Design the swivelling frame of a cabinet caster. Positions are behind the stem axis and below the mounting face. It turns between two rows of 4.5 mm balls on a 27.8 mm circle, centred 3.7 and 10.2 mm down, round a fixed core 22 mm across. A fixed cover above has a mouth 37.9 mm inside, 8.5 mm down. The frame carries a 50 x 22 mm wheel on an M6 bolt at 20 / 45 mm, clamped over a 24 mm spacer. A brake leaf turns on a 4 mm rivet at 32.5 / 18.5 mm and a pedal on a 5 mm rivet at 49 / 23.5 mm; both are 23.4 mm wide. The pedal's up stop is at 32.1 / 13 mm, and a spring leg pushes up at 26.5 / 13.5 mm. The floor pushes with 510 N up and 206 N sideways, and a stamp loads the rivets with about 1,400 N. Yearly need: 500,000, for damp floors.

Everything that swivels hangs on this frame, and at this volume one pressing can do it all. I draw it from 2 mm DC01 sheet, case harden the crown and zinc plate the whole.

The crown is 36.5 mm across. Its top has a groove coined 0.2 mm deep for the upper balls, and its inside corner, of 2.35 mm radius, holds the lower row. A 24 mm hole clears the fixed core.

The legs stand 24 mm apart to meet the spacer. They are narrower than the crown, so each sweeps out to it in a pressed step of 14 mm radius. Behind the crown a deck joins them 11.5 mm down; its slanted end stops the pedal and its underside takes the spring leg. The legs run on rearward as ears for the two rivets.

All three pairs of holes are pierced after forming, so they line up: 6.2 mm for the axle, 4.2 and 5.2 mm for the rivets. Round the axle the foot has a 7.5 mm radius, which leaves 4.4 mm of metal.

CAD program (CadQuery, mm):

```python
"""Fork."""

from math import cos, hypot, radians, sin, sqrt, tan

import cadquery as cq

HEIGHT, OFFSET, WHEEL_D = 70, 20, 50
AXLE = (OFFSET, WHEEL_D / 2 - HEIGHT)
LEAF_PIVOT, PEDAL_PIVOT = (32.5, -18.5), (49, -23.5)
PIN_PLAY = 0.2
CAP_D, CAP_H, DOME_R, SKIRT_ANGLE = 41, 8.5, 6.5, 15
CAP_T = 1.5
CROWN_D, DECK_Z, DECK_R, BLEND_R = 36.5, -11.5, 3.5, 1
STEP_X, STEP_R, STEP_ANGLE = 14.2, 14, 30  # the pressed step, where each flat leg sweeps out to the crown
FORK_T, FORK_GAP, AXLE_HOLE = 2, 24, 6.2
CROWN_HOLE, LIP_ANGLE, LIP_R = 24, 20, 1.5
FORK_HALF = FORK_GAP / 2 + FORK_T
DECK_END, DECK_FOOT = (31, DECK_Z), (32.8, -14)
FORK_SIDE = [  # x, z, corner radius: front band, leg, throat, ear, slanted end of the deck
    (-20, -15), (-8.7, -15, 2), (23.2, -63.5, 7.5), (32, -27, 10.5), (53.5, -30, 5.5), (54.8, -18.7, 5), (*DECK_FOOT, 1), DECK_END]
BALL_D = 4.5
BALL_PLAY = 0.1
COIN_H = 0.2  # the upper row runs in two grooves, coined this deep into cap and crown
GROOVE_R = BALL_D / 2 + BALL_PLAY
TRACK_R = CROWN_D / 2 - FORK_T - GROOVE_R
DOME_CORNER = CAP_D / 2 - CAP_H * tan(radians(SKIRT_ANGLE))
DOME_X = DOME_CORNER - DOME_R * tan(radians(45 - SKIRT_ANGLE / 2))
UPPER_Z = sqrt((DOME_R - CAP_T + COIN_H - GROOVE_R) ** 2 - (TRACK_R - DOME_X) ** 2) - DOME_R
LOWER_Z = UPPER_Z + COIN_H - 2 * GROOVE_R - FORK_T
LEAF_RIVET, PEDAL_RIVET = (4, 2.9, 5.7, 7), (5, 3.8, 6.5, 8)
FORK_HOLES = [(AXLE, AXLE_HOLE), (LEAF_PIVOT, LEAF_RIVET[0] + PIN_PLAY), (PEDAL_PIVOT, PEDAL_RIVET[0] + PIN_PLAY)]


def outline(corners):
    """A sketch from its corners: (x, y) or (x, y, radius)."""
    points = [(x, y) for x, y, *_ in corners]
    sketch = cq.Sketch().polygon([*points, points[0]])
    for x, y, *radius in corners:
        if radius:
            sketch.vertices(cq.selectors.NearestToPointSelector((x, y, 0))).fillet(radius[0]).reset()
    return sketch


def fork_form(inset):
    wall_r, half, deck, bottom = CROWN_D / 2 - inset, FORK_HALF - inset, DECK_Z - inset, -HEIGHT

    # deck and legs
    end_x, step_r = PEDAL_PIVOT[0] + FORK_HALF, STEP_R + inset
    (mid_x, mid_y), (step_x, step_y) = [
        (STEP_X - step_r * sin(a), half + step_r * (1 - cos(a)))
        for a in (radians(STEP_ANGLE / 2), radians(STEP_ANGLE))
    ]
    legs = (
        cq.Workplane("XY", origin=(0, 0, bottom))
        .moveTo(end_x, -half)
        .lineTo(end_x, half)
        .lineTo(STEP_X, half)
        .threePointArc((mid_x, mid_y), (step_x, step_y))
        .lineTo(step_x, -step_y)
        .threePointArc((mid_x, -mid_y), (STEP_X, -half))
        .close()
        .extrude(deck - bottom)
        .faces(">Z")
        .edges("not |Y")
        .fillet(DECK_R - inset)
    )

    # crown: lower track in its shoulder, upper track against its lip
    shoulder_r, seat_r, lip_r = wall_r - TRACK_R, GROOVE_R + inset, LIP_R + FORK_T - inset
    run, rise = sin(radians(LIP_ANGLE)), 1 - cos(radians(LIP_ANGLE))
    crown = (
        cq.Workplane("XZ")
        .moveTo(0, bottom)
        .lineTo(wall_r, bottom)
        .lineTo(wall_r, LOWER_Z)
        .tangentArcPoint((-shoulder_r, shoulder_r))
        .tangentArcPoint((-seat_r * run, seat_r * rise))
        .tangentArcPoint((-lip_r * run, lip_r * rise))
        .hLineTo(0)
        .close()
        .revolve(360, (0, 0, 0), (0, 1, 0))
    )

    def is_seam(edge):
        """Where deck and legs meet the crown's wall."""
        ends = (edge.startPoint(), edge.endPoint())
        return (
            edge.Center().z > bottom + FORK_T
            and all(abs(hypot(p.x, p.y) - wall_r) < 0.01 for p in ends)
            and any(abs(p.y) > 1 for p in ends)
        )

    form = legs.union(crown).edges().filter(is_seam).fillet(BLEND_R + inset)
    if not inset:  # coined track
        form = form.cut(
            cq.Workplane(obj=cq.Solid.makeTorus(TRACK_R, GROOVE_R, cq.Vector(0, 0, UPPER_Z), cq.Vector(0, 0, 1)))
        )
    return form


side = outline([*FORK_SIDE, (FORK_SIDE[-1][0], 0), (FORK_SIDE[0][0], 0)])
for centre, d in FORK_HOLES:
    side.push([centre]).circle(d / 2, mode="s").reset()

fork = (
    fork_form(0)
    .cut(fork_form(FORK_T))
    .intersect(cq.Workplane("XZ").placeSketch(side).extrude(CROWN_D, both=True))
    .cut(cq.Workplane("XY").cylinder(-2 * DECK_Z, CROWN_HOLE / 2))
)

result = fork
```
